- One of four direction keys in a ring on an incubator's control panel. It passes a finger's press from a cover film to a switch.
- Datum: the switch's axis, on the back face of the 2.5 mm thick bezel.
- The ring's centre is 14 mm to one side of the axis. The key's window is a quarter ring about it, radii 7.1 and 21.4 mm, with straight ends 1.1 mm from the diagonals.
- Neighbouring windows are 2.2 mm away, with similar keys in them.
- The film lies flat on the bezel's front.
- The switch's stem is 3.5 mm in diameter and ends 1.5 mm in front of the datum. The switch's body begins 2 mm behind it.
- Travel 0.25 mm, force about 3 N.
- The key must stay in place without the film.
- 4,000 a year.

The key has to fill its window, stay behind it and grip a plain stem. Moulded silicone does all three in one piece, and 4,000 a year justify the small mould.

The cap follows the window with 0.4 mm of play all round, so it can't bind over the 0.25 mm stroke. It is 3.5 mm high and starts 1 mm behind the datum, which brings its top level with the bezel's front, just under the film. A 0.5 mm radius softens the top edge against the film.

At the base a brim 0.7 mm thick stands out 1 mm. It overlaps the bezel by 0.6 mm, so the key can't fall out forwards, and it still clears the next key's brim by 1 mm.

The socket is 3.2 mm across and 2.5 mm deep. It stretches over the 3.5 mm stem and holds without glue.

The part in build123d (millimetres):

```python
"""Arrow key. Its base lies on z = 0, 1 mm behind the datum; z points to the film."""

from math import radians, sin
from build123d import *

PAD_R = 21
KEY_R = 4.5
KEY_WEB = 3
KEY_ORBIT = 14
KEY_H = 3.5
KEY_BRIM = 1
UP = (Align.CENTER, Align.CENTER, Align.MIN)


def arrow_outline(play=0):
    """A quarter of the key ring, about its switch."""
    with BuildSketch() as outline:
        with Locations((-KEY_ORBIT, 0)):
            Circle(PAD_R + play)
            Circle(KEY_R + KEY_WEB - play, mode=Mode.SUBTRACT)
        with Locations(Location(((KEY_WEB / 2 - play) / sin(radians(45)) - KEY_ORBIT, 0), -45)):
            Rectangle(2 * PAD_R, 2 * PAD_R, align=Align.MIN, mode=Mode.INTERSECT)
    return outline.sketch


outline = arrow_outline()
brim = arrow_outline(KEY_BRIM)

with BuildPart() as key:
    extrude(outline, amount=KEY_H)
    fillet(key.edges().group_by(Axis.Z)[-1], 0.5)
    extrude(brim, amount=0.7)  # keeps it behind the bezel
    Cylinder(1.6, 2.5, align=UP, mode=Mode.SUBTRACT)  # stretches over the switch's 3.5 mm stem

result = key.part
```
